The stirrer in our spreader turns slowly through two gear stages. Between them runs a double gear, and you design its large wheel. The small one exists: brass, 15 teeth, module 0.8, 11.2 mm long, running on a fixed pin.

With z = 0 at the brass gear's lower end, the driving pinion's teeth reach from -0.7 to 5.3 mm. It is brass, with 15 teeth, module 0.8 and 20° pressure angle, and its axis is 22.8 mm away. From 6.5 mm up, the brass gear must stay free for the next stage.

The driver gives 0.15 N m in steady work and 0.35 N m in a jam, at 1,250 rpm. Your wheel must pass the torque to the brass gear without slipping. There is no oil, and noise should be low. 1,500 a year.

The centre distance calls for 42 teeth. That gives 35.2 mm over the tips and a step down of 2.8.

Without oil I want plastic against metal, so the wheel is PA6, which also runs quietly. It is moulded directly over the finished brass gear. The nylon fills the gaps between the 15 brass teeth and locks to them, so no key or press fit is needed. Along the axis, though, the straight teeth hold nothing. Only the moulding shrinkage of about 1% would grip them, and damp can swell nylon by as much, so the wheel could creep up the 1.5 mm to the next stage. A ring of nylon inside the wheel therefore fills a groove round the brass teeth, 1 mm wide and 0.8 mm deep, from z = 2 to 3 mm. I ask the brass gear's designer to have this groove turned before the moulding. It leaves 1 mm of the teeth's height there and doesn't touch the part that the next stage uses. In a jam the joint carries 0.35 x 2.8 = 0.98 N m, or 163 N at the brass gear's pitch radius, shared among all the teeth.

The wheel is 5 mm wide. It lies fully within the driver's face and leaves 1.5 mm below the next stage. The tooth force is 25 N in steady work and 58 N in a jam, which gives about 16 and 37 MPa at the tooth root. The second figure is near what damp nylon bears, so jams must be short.

The part in build123d (millimetres):

```python
"""Idler gear."""

import math
from build123d import *

SUB = Mode.SUBTRACT
UP = (0, 0, 1)
STIR_MODULE, PINION_TEETH, WHEEL_TEETH, BACKLASH = 0.8, 15, 42, 0.16
IDLER_W = 5
GROOVE_Z, GROOVE_W, GROOVE_DEPTH = 2, 1, 0.8  # round the pinion's teeth


def polar(r, angle, across=0):
    c, s = math.cos(math.radians(angle)), math.sin(math.radians(angle))
    return (r * c - across * s, r * s + across * c)


def gear_outline(module, teeth, turn=0):
    """Involute teeth of 20 degrees, the first on +x."""
    pitch_r = module * teeth / 2
    base, root, tip = pitch_r * math.cos(math.radians(20)), pitch_r - 1.25 * module, pitch_r + module
    involute = lambda r: math.sqrt(max((r / base) ** 2 - 1, 0)) - math.acos(min(base / r, 1))
    half = lambda r: math.degrees((math.pi * module - BACKLASH) / (4 * pitch_r) + involute(pitch_r) - involute(r))
    radii = [max(base, root) + (tip - max(base, root)) * f for f in (0, 0.45, 1)]
    edges = []
    for k in range(teeth):
        a = turn + 360 * k / teeth
        rise, fall = ([polar(r, a + side * half(r)) for r in radii] for side in (-1, 1))
        feet = [polar(root, a - half(root)), polar(root, a + half(root)), polar(root, a + 360 / teeth - half(root))]
        edges += [Edge.make_three_point_arc(*rise), Edge.make_line(rise[2], fall[2]), Edge.make_three_point_arc(*fall[::-1]), Edge.make_line(*feet[1:])]
        if base > root:
            edges += [Edge.make_line(feet[0], rise[0]), Edge.make_line(fall[0], feet[1])]
    return Face(Wire(edges))


with BuildPart() as gear:
    extrude(gear_outline(STIR_MODULE, WHEEL_TEETH, 180 / WHEEL_TEETH), IDLER_W, UP)
    extrude(gear_outline(STIR_MODULE, PINION_TEETH), IDLER_W, UP, mode=SUB)  # moulded over the pinion's teeth
    pinion_tip = STIR_MODULE * (PINION_TEETH + 2) / 2
    with BuildSketch(Plane.XY.offset(GROOVE_Z)):  # a ring that fills the groove and holds the wheel along the axis
        Circle(pinion_tip + 1)
        Circle(pinion_tip - GROOVE_DEPTH, mode=SUB)
    extrude(amount=GROOVE_W)

result = gear.part
```
